- This member joins two leg tubes to the upright spine of a life-size standing figure.
- Datum: midway between the legs, on the leg line, at the member's underside.
- Leg stubs come from below, 55 mm to either side. Each has a 25 mm collar and a pilot 19.9 across and 3 long, and is welded on.
- The spine is a 30 x 30 square tube, welded on top; its centre lies 7 mm in front of the leg line.
- The spine's foot is 30 mm above the datum.
- A lead with its plug rises through the left stub and must leave at the top through a 20 mm opening.
- A hip cover leaves 280 mm of width.
- Load: up to 175 N from any side, 517 mm above the member's middle.
- Yearly need: 40.

A push from the front twists this member between spine and legs, so it should be a closed section. I use mild steel box section, 50 wide, 30 high and 2 thick. Each half carries 175 x 0.517 / 2 = 45 N·m. Over an enclosed area of 48 x 28 mm that is only 8 MPa of shear.

The 50 mm width leaves 9.5 mm of flat on each side of a collar for its weld. It also puts the spine's front face just where the flat top begins. At 160 long, the bar runs 12.5 mm past each collar.

Two 20 mm holes go through both walls. The lower ones locate the pilots and the upper left one passes the lead. The thin wall round each collar bends locally. So does the top wall under the spine, which takes the whole 90 N·m: the spine's front and rear walls, 28 mm apart, pull and press on it with 90 / 0.028 = 3.2 kN, and the rear one stands 17 mm in from the bar's rear face. Both spots need a proof load.

The part in FreeCAD (millimetres):

```python
"""Pelvis. The origin is the middle of the bar, 15 mm above the datum; z runs from leg to leg, y up, x to the rear."""

import FreeCAD as App
import Part
from FreeCAD import Vector

TUBE_WALL = 2
TUBE_CORNER = 3
HARNESS_HOLE = 20
LEG_X = 55
PELVIS = (50, 30)
PELVIS_LENGTH = 160


def rounded_bar(wide, high, length, corner):
    """Solid bar along z with rounded long edges."""
    bar = Part.makeBox(wide, high, length, Vector(-wide / 2, -high / 2, 0))
    return bar.makeFillet(corner, [e for e in bar.Edges if e.BoundBox.ZLength > length / 2])


def box_tube(wide, high, length):
    """Steel box section along z."""
    outer = rounded_bar(wide, high, length, TUBE_CORNER)
    inner = rounded_bar(wide - 2 * TUBE_WALL, high - 2 * TUBE_WALL, length, TUBE_CORNER - TUBE_WALL)
    return outer.cut(inner)


bar = box_tube(*PELVIS, PELVIS_LENGTH).translated(Vector(0, 0, -PELVIS_LENGTH / 2))
for s in (-1, 1):
    bar = bar.cut(Part.makeCylinder(HARNESS_HOLE / 2, PELVIS[1], Vector(0, PELVIS[1] / 2, s * LEG_X), Vector(0, -1, 0)))

result = bar
Part.show(result)
```
